A waist pack of about 1.4 kg hangs on a belt and has to be comfortable through a walking session. Design the padding between belt and wearer.

- Belt: 50 mm webbing that runs round the waist to a buckle in front. The padding lies on its inner side.
- Pack: its back is 152 mm wide and 150 mm high; the belt's middle lies 49 mm below the pack's top.
- Four screws hold the pack, 28 mm either side of the centre and 16.5 mm above and below the belt's middle. Their 9 mm washers and heads stand 3.7 mm off the belt, toward the wearer.
- Wearer: the back is nearly flat for 160 mm, then curves round each hip at a radius of about 85 mm.
- It must leave the front of the waist free.
- Thirty are needed a year.

The pack presses mostly on the back, so the pad is tallest there: 139 mm high over the flat 162 mm. It then tapers to 55 mm, just wider than the belt, and follows each hip for 80°. The developed length is about 412 mm, which stops well short of the buckle.

Screw heads are the main risk to comfort. Foam 8 mm thick stands 4.3 mm above the 3.7 mm heads, and a 12 mm hole round each one clears its 9 mm washer, so the foam isn't pushed up into a lump.

The pad is one flat sheet, cut with its outline and four holes in one go and bent round the wearer when it is glued to the belt. Foam this thin bends round the hips by itself, so a moulded shape would add a tool and gain little.

The part in CadQuery (millimetres):

```python
"""Belt pad."""

import math
import cadquery as cq

PACK_TOP = 1020
BELT_SCREWS = [(x, y) for x in (-28, 28) for y in (-32.5, -65.5)]
PAD_T = 8
BELT_Z = PACK_TOP - 49
BELT_BACK = 81
BELT_R = 93.5
BELT_HOLES = [(x, PACK_TOP + y - BELT_Z) for x, y in BELT_SCREWS]
PAD_HOLE = 12
PAD_WRAP = 80  # degrees round each hip
PAD_EDGE = [(0, 66, -73), (BELT_BACK, 66, -73), (105, 42, -44), (135, 27, -28), (220, 27, -28)]  # along the belt; top and bottom


def pad_edge(s):
    """Top and bottom of the pad at s along the belt."""
    (s0, *a), (s1, *b) = next(pair for pair in zip(PAD_EDGE, PAD_EDGE[1:]) if s <= pair[1][0])
    return [u + (v - u) * (s - s0) / (s1 - s0) for u, v in zip(a, b)]


start = BELT_BACK
long = math.radians(PAD_WRAP) * (BELT_R - PAD_T / 2)


def section(s):
    """The pad's outline across the belt, at s along it, on the bend round the hip."""
    top, bottom = pad_edge(s)
    angle = math.radians(PAD_WRAP) * (s - start) / long

    def point(r, z):
        return cq.Vector(BELT_BACK + r * math.sin(angle), BELT_R - r * math.cos(angle), z)

    outer, inner = BELT_R, BELT_R - PAD_T
    return cq.Wire.makePolygon(
        [point(outer, bottom), point(inner, bottom), point(inner, top), point(outer, top)],
        close=True,
    )


top, bottom = pad_edge(0)
pad = (
    cq.Workplane("XY")
    .box(BELT_BACK, PAD_T, top - bottom, centered=False)
    .translate((0, 0, bottom))
)

breaks = [start, *[s for s, _, _ in PAD_EDGE if start < s < start + long], start + long]
for a, b in zip(breaks, breaks[1:]):
    sections = [section(a + (b - a) * k / 4) for k in range(5)]
    pad = pad.union(cq.Workplane(obj=cq.Solid.makeLoft(sections)))

pad = pad.mirror("YZ", union=True)

holes = cq.Workplane("XZ").pushPoints(BELT_HOLES).circle(PAD_HOLE / 2).extrude(-PAD_T)
result = pad.cut(holes)
```
